Background: a 16 kg vibratory bowl feeder stands in a cabinet on two bearers, which bridge a gap of 325 mm between two rails 50 mm square and are welded to them. The rails are of 4 mm tube, 1100 mm long, and welded in at their ends.

- The bearers' tops are level with the rails; a 1.5 mm floor sheet lies between them and the feeder.
- The feeder has three feet with M6 threads, on a 144 mm circle. One bearer holds the foot at its mid-length. The other holds two feet, 62.35 mm to each side of mid-length.
- The screws are turned from below.
- The feeder vibrates at 50 or 100 Hz, and the bearer mustn't resonate with it.
- 40 bearers a year.

Resonance decides the section. Two feet bring 105 N. Taken as one load at mid-span on 50 x 50 x 4 tube, it bends the bearer 105 x 325³ / (48 x 210,000 x 237,500) = 0.0015 mm. On firm ends that puts its natural frequency near 400 Hz, well above 100. The same tube height also keeps the top level with the rails.

But the rails aren't firm. Half the feeder's weight, 78 N, at the middle of a rail bends it 0.043 mm if its ends can tilt, and 0.011 mm if they can't. That puts the feeder on its rails somewhere from 75 to 150 Hz, so it may resonate at 100, and a stiffer bearer can't cure that. Each foot therefore needs a rubber buffer under it, with an M6 stud for the foot and an M6 thread for the screw, that sinks at least 1 mm under its 52 N. The feeder then rides near 16 Hz or lower, far below 50, and shakes bearers and rails little. The screw's length must then suit the buffer's thread.

The tube is sawn to 325 mm and drilled in a jig. At each foot position the upper wall has a 7.5 mm hole for the M6 screw. The lower wall has a 13 mm hole, through which the 10 mm head and its key pass. The head then bears on the inside of the upper wall, so a 16 mm screw is long enough. Both bearers get all three pairs of holes: one uses the middle pair, the other the outer two.

The part in build123d (millimetres):

```python
"""Feeder bearer. It lies along z, with its middle at the origin; its top, under the feeder, faces +x."""

import math
from build123d import *

DEPTH = 800
TUBE, TUBE_WALL, TUBE_R = 50, 4, 8  # EN 10219 square tube
LEG_X = (DEPTH - TUBE) / 2
FEEDER_PCD = 144
BEARER_L = LEG_X - TUBE
X = Vector(1, 0, 0)
CUT = Mode.SUBTRACT
UPWARD = (Align.CENTER, Align.CENTER, Align.MIN)


def aim(at, way, across=None):
    """A place at a point, with its z along way and its x along across."""
    return Location(Plane(origin=at, z_dir=way, x_dir=across))


def about(size, middle=0):
    return middle - size / 2, middle + size / 2


def rods(points, way, d, length, mode=Mode.ADD):
    with Locations(*[aim(point, way) for point in points]):
        Cylinder(d / 2, length, align=UPWARD, mode=mode)


def prism(outline, plane, span, mode=Mode.ADD):
    """Extrudes a polygon or a sketch, drawn on the plane, over a span along the plane's normal."""
    face = outline.face() if isinstance(outline, Sketch) else Face(Wire.make_polygon(outline))
    add(Solid.extrude(plane.offset(span[0]) * face, plane.z_dir * (span[1] - span[0])), mode=mode)


def rounded(w, h, r, at=(0, 0)):
    with BuildSketch(mode=Mode.PRIVATE) as outline:
        with Locations(at):
            RectangleRounded(w, h, r)
    return outline.sketch


def holes(points, way, d, depth):
    rods(points, way, d, depth, CUT)


def box_tube(size, length, wall=TUBE_WALL):
    prism(rounded(size, size, TUBE_R), Plane.XY, about(length))
    prism(rounded(size - 2 * wall, size - 2 * wall, TUBE_R - wall), Plane.XY, about(length), CUT)


def circle(d, count, start=0):
    return [(d / 2 * math.cos(math.radians(start + k * 360 / count)), d / 2 * math.sin(math.radians(start + k * 360 / count))) for k in range(count)]


FEEDER_FEET = circle(FEEDER_PCD, 3, 90)

with BuildPart() as bearer:  # two of them carry the bowl feeder
    box_tube(TUBE, BEARER_L)
    holes([(TUBE / 2, 0, x) for x, _ in FEEDER_FEET], -X, 7.5, TUBE_WALL)
    holes([(-TUBE / 2, 0, x) for x, _ in FEEDER_FEET], X, 13, TUBE_WALL)  # for screw and key

result = bearer.part
```
